The rear bearing of a servo motor fixes the shaft endways, and this part, one in each of 1,500 motors a year, stops the bearing's outer ring from leaving its seat when the shaft is pulled with 900 N. The bearing is 80 mm across with a 65.6 mm bore in its outer ring, and its front face, the datum, stands 0.3 mm proud of a 106 mm iron hub. Four M5 screws come through the hub from behind on a 93 mm circle, at 0, 90, 180 and 270 degrees, and end 5 mm ahead of the datum. The bearing's seals are up to 67 mm across, and its inner ring turns with the shaft inside them; the windings leave a 121 mm circle free.

Screws that arrive from behind need threads in this part, and that sets its thickness: 6 mm of S235 gives the M5 screws 5 mm of engagement, without nuts that nobody could hold inside the motor. The 900 N pull is 225 N a screw.

A flat ring is enough, so it is laser-cut from plate; the holes are drilled and tapped in a jig, and zinc keeps off rust.

The bore is 70 mm. It clears the seals and the turning inner ring, and still overlaps the outer ring by nearly 4 mm all round inside that ring's chamfer. The outside is 106 mm, flush with the hub and 7.5 mm inside the windings' circle.

Because the bearing stands 0.3 mm proud, the plate lands on it before it can touch the hub. The screws then clamp the bearing itself, and its outer ring has no play in its seat endways.

CAD program (OpenSCAD, mm):

```openscad
// Bearing retainer.

$fn = 192;

retainer_d = 106;
retainer_bore = 70;
retainer_t = 6;
retainer_pcd = 93;
retainer_screw = 5;

eps = 0.01;

module annulus(d, bore) {
    difference() {
        circle(d = d);
        circle(d = bore);
    }
}

module circle_of(d, count, start = 0) {
    for (k = [0 : count - 1])
        rotate([0, 0, start + 360 * k / count])
            translate([d / 2, 0, 0])
                children();
}

difference() {
    linear_extrude(height = retainer_t)
        annulus(retainer_d, retainer_bore);
    circle_of(retainer_pcd, 4)
        translate([0, 0, -eps])
            cylinder(d = retainer_screw, h = retainer_t + 2 * eps);
}
```
